At the tail of a quadcopter, one part must hold three upright SMA bulkhead sockets (1/4-36 thread, 8 mm hexagon) and a receiver antenna with 4 mm sleeves that lies crosswise and passes under the rear propellers. Taking the frame's centre at floor level as datum, with y forward, two 5 mm posts stand at (±14.8, −90.6) mm between the floor and a top plate 25 mm above it, and both plates end at y = −94.5. The antenna's axis may lie no more than 5 mm above the floor, and the propellers sweep everything beyond 31 mm from the centre line; crashes are common, and 1,000 mounts are needed a year.

Sleeves, a hollow for the sockets and spring clips in one piece would need a complicated mould, so I print it in PA12 powder. It lies on one cheek, which lets the clip jaws bend along the layers.

Two 5.2 mm bores slip over the posts. The body is 25 mm high, so the plates trap it without screws. A 3 mm deck holds the sockets 11 mm apart, behind the top plate's edge. The cheeks pass 0.2 mm from the outer hexagons and stop them turning.

Two prongs hold the antenna 3.2 mm above the floor. Each clip has a 3.7 mm bore and a 3.1 mm throat, open downward. A slit frees the rear jaw as a spring 2.25 mm thick and 11.5 mm long; opening by 0.9 mm strains it by 3 × 2.25 × 0.9/(2 × 11.5²) = 2.3%. Slots beside the clips take cable ties for thinner antennas.

The model, in CadQuery:

```python
"""Antenna mount. Two sleeves and cheeks, a deck with three sockets, a receiver shelf, and two prongs with clips."""

import math
import cadquery as cq

BAY_H = 25
TAIL_POST = (14.8, -90.6)
POST_D = 5
TAIL_Y = -94.5
MOUNT_H = BAY_H  # nipped between floor and top plate
SLEEVE_IN, SLEEVE_OUT, SLEEVE_FRONT, SLEEVE_PLAY, SLEEVE_LEAD = 9.8, 18.7, -86.6, 0.2, 0.3
MOUNT_HALF, PRONG_T, PRONG_END = 17.5, 2.7, -115
DECK_BACK, DECK_BOW = -103, (0, -105.5, 110)
DECK_FRONT, SHELF_FRONT, DECK_FRONT_HALF, DECK_EDGE = -95.2, -94, 6, 0.5
DECK_T, SHELF_T = 3, 2
ROOM = [(15.2, PRONG_END, 0), (15.2, TAIL_Y, 0.5), (12.2, TAIL_Y, 1), (7.2, -89.5, 0)]  # under the deck, for the SMA hexagons
SMA_HOLE, SMA_CHAMFER = 6.5, 0.4  # SMA bulkhead, 1/4-36, 8 across flats
SMA_SOCKETS = [(-11, -99.2), (0, -99.8), (11, -99.2)]
ANTENNA_D = 4  # the sleeves of an 868/915 MHz T antenna
CLIP_D, CLIP_THROAT, CLIP_MOUTH = ANTENNA_D - 0.3, ANTENNA_D - 0.9, ANTENNA_D + 0.6
CLIP_AT, CLIP_TOP, CLIP_SLIT, CLIP_ROOT = (-110.9, 3.2), 16.2, 1.5, 2.5  # low and open downward, to keep the antenna under the propellers; the slit makes the rear jaw a spring
PRONG_KNEE = -107.5  # where the prong's sloping back meets the clip
TIE_SLOT, TIE_Y = (3.4, 1.4), -106.7  # a 2.5 mm cable tie lashes thinner antennas in


def both_sides(*places):
    return [(side * x, y) for x, y in places for side in (1, -1)]


def mirrored(half):
    """A right half and its mirror image."""
    return half + [(-x, y, *r) for x, y, *r in reversed(half) if x]


def outline(corners, plane="XY", offset=0):
    """A polygon with rounded corners."""
    rounds = []
    for before, corner, after in zip(corners[-1:] + corners[:-1], corners, corners[1:] + corners[:1]):
        at, r = cq.Vector(*corner[:2]), corner[2]
        back = (cq.Vector(*before[:2]) - at).normalized()
        ahead = (cq.Vector(*after[:2]) - at).normalized()
        half = back.getAngle(ahead) / 2
        reach = r / math.tan(half)
        middle = at + (back + ahead).normalized() * (r / math.sin(half) - r)
        rounds.append((at + back * reach, middle, at + ahead * reach, r))
    last = rounds[-1][2]
    sketch = cq.Workplane(plane).workplane(offset=offset).moveTo(last.x, last.y)
    for start, middle, end, r in rounds:
        sketch = sketch.lineTo(start.x, start.y)
        if r:
            sketch = sketch.threePointArc((middle.x, middle.y), (end.x, end.y))
    return sketch.close()


run = SLEEVE_IN - DECK_FRONT_HALF  # the front corners run out at 45 degrees
inner, bore, (clip_y, clip_z) = MOUNT_HALF - PRONG_T, (POST_D + SLEEVE_PLAY) / 2, CLIP_AT
sleeve = [(SLEEVE_IN, SLEEVE_FRONT, 3), (SLEEVE_OUT, SLEEVE_FRONT, 3), (SLEEVE_OUT, TAIL_POST[1] - POST_D / 2, 2),
          (MOUNT_HALF, TAIL_Y, 0), (MOUNT_HALF, DECK_BACK, 0), DECK_BOW]
shelf, deck = ([(DECK_FRONT_HALF, front, 1), (SLEEVE_IN, front + run, 1), *sleeve] for front in (SHELF_FRONT, DECK_FRONT))
prong = [(DECK_BACK, 0, 0), (DECK_BACK, MOUNT_H, 0), (PRONG_KNEE, CLIP_TOP, 1), (PRONG_END, CLIP_TOP, 2), (PRONG_END, 0, 1)]
lip = clip_z - math.sqrt(CLIP_D ** 2 - CLIP_THROAT ** 2) / 2
slit_y = clip_y - (CLIP_D - CLIP_SLIT) / 2
slit_top = CLIP_TOP - CLIP_ROOT - CLIP_SLIT / 2
slit_front = slit_y + CLIP_SLIT / 2
slit_foot = clip_z + math.sqrt((CLIP_D / 2) ** 2 - (slit_front - clip_y) ** 2)  # where the slit leaves the clip's bore

mount = (
    outline(mirrored(deck))
    .extrude(MOUNT_H)
    .faces(">Z")
    .edges()
    .filter(lambda e: e.Center().y > DECK_FRONT - DECK_EDGE)
    .chamfer(DECK_EDGE)
    .union(outline(mirrored(shelf)).extrude(SHELF_T))
    .cut(outline(mirrored(ROOM), offset=SHELF_T).extrude(MOUNT_H - DECK_T - SHELF_T))
)
for x in (inner, -MOUNT_HALF):
    mount = mount.union(outline(prong, "YZ", x).extrude(PRONG_T))

# mouth, bore and slit of the clips
clip = (
    cq.Workplane("YZ")
    .moveTo(clip_y + CLIP_MOUTH / 2, 0)
    .lineTo(clip_y + CLIP_THROAT / 2, lip)
    .threePointArc((clip_y + CLIP_D / 2, clip_z), (slit_front, slit_foot))
    .lineTo(slit_front, slit_top)
    .threePointArc((slit_y, slit_top + CLIP_SLIT / 2), (slit_y - CLIP_SLIT / 2, slit_top))
    .lineTo(slit_y - CLIP_SLIT / 2, clip_z)
    .tangentArcPoint((clip_y - CLIP_THROAT / 2, lip), relative=False)
    .lineTo(clip_y - CLIP_MOUTH / 2, 0)
    .close()
    .extrude(MOUNT_HALF, both=True)
)
tie = cq.Workplane("YZ").center(TIE_Y, clip_z).slot2D(*TIE_SLOT, 90).extrude(MOUNT_HALF, both=True)
mount = mount.cut(clip).cut(tie)

# the post bores open downward, the sockets upward
floor = cq.Workplane(cq.Plane(origin=(0, 0, 0), xDir=(-1, 0, 0), normal=(0, 0, -1)))
top = cq.Workplane("XY", origin=(0, 0, MOUNT_H))
mount = (
    mount.copyWorkplane(floor)
    .pushPoints(both_sides(TAIL_POST))
    .cskHole(2 * bore, 2 * (bore + SLEEVE_LEAD), 90, MOUNT_H)
    .copyWorkplane(top)
    .pushPoints(SMA_SOCKETS)
    .cskHole(SMA_HOLE, SMA_HOLE + 2 * SMA_CHAMFER, 90, DECK_T)
)

result = mount
```
